A pawl that charges the closing springs of a breaker needs a pivot on its crank. The crank's plate is 9 mm thick at that point and has a 10 mm hole for the pivot. All further sizes are from the plate's face:

- The pawl is 8 mm thick with a 10 mm bore. Its middle has to lie 5 mm out, and it must not rub on the plate.
- A gear wheel turns past at 13 mm, so nothing may reach that far.

The pawl swings up to 9.5° and must come off for service. The pivot itself stays in the crank for good and cannot be held from behind.

At the motor's peak the ratchet loads the pawl with 135 N m at 42 mm radius, or 3.2 kN, and all of it goes across the pivot. Grease is renewed only at service, and condensation can occur. Quantity: 500 a year, one in each breaker.

The pivot is loaded as a short cantilever. With 3.2 kN acting 5 mm from the plate, the bending moment is 16 N m, which gives 16 000 / 96.7 = 165 MPa in a 9.95 mm stud. That calls for a strong steel, so it is turned from 42CrMo4.

Its foot is 10.04 mm in diameter and pressed into the crank over the plate's full 9 mm. A press fit needs no nut behind the plate.

A collar of 14 mm diameter stops the stud at the right depth. It is only 0.9 mm thick, yet it keeps the pawl off the plate. Beyond it the pawl has 8.2 mm for its 8 mm, and then a circlip holds it, so it can be taken off. The groove lies outside the pawl, where no bending reaches it. The stud ends at 12.1 mm, 0.9 mm short of the gear wheel.

The model, in FreeCAD:

```python
"""Drive pawl stud."""

import FreeCAD as App
import Part
from FreeCAD import Vector

RUN = 0.05  # a running fit comes off the shaft
PRESS = 0.04  # interference of a press fit
PAWL_T = 8
DRIVE_STUD_D = 10
DRIVE_STUD = (0.9, PAWL_T + 0.2)
CARRIER_T = 9
STUD_COLLAR_D = 14


def turned(*corners):
    """Revolves corners (r, z) about the z axis."""
    points = [Vector(r, 0, z) for r, z in corners]
    face = Part.Face(Part.makePolygon(points + points[:1]))
    return face.revolve(Vector(0, 0, 0), Vector(0, 0, 1), 360)


CIRCLIP = {10: (9.6, 1)}  # DIN 471: groove, thickness


def clip_seat(d, face):
    """Start, end and diameter of the groove of a circlip that lies beyond a face."""
    groove, thickness = CIRCLIP[d]
    return face, face + thickness + 0.1, groove


def stud(collar, grip, seat, d, edge=0.5):
    """A pivot that is pressed into a plate at z = 0."""
    press_r = (d + PRESS) / 2
    run_r = (d - RUN) / 2
    top = collar + grip + 3
    start, end, groove = clip_seat(d, collar + grip)
    return turned(
        (0, -seat),
        (press_r - edge, -seat),
        (press_r, -seat + edge),
        (press_r, 0),
        (STUD_COLLAR_D / 2, 0),
        (STUD_COLLAR_D / 2, collar),
        (run_r, collar),
        (run_r, start),
        (groove / 2, start),
        (groove / 2, end),
        (run_r, end),
        (run_r, top - edge),
        (run_r - edge, top),
        (0, top),
    )


result = stud(*DRIVE_STUD, CARRIER_T, DRIVE_STUD_D)
Part.show(result)
```
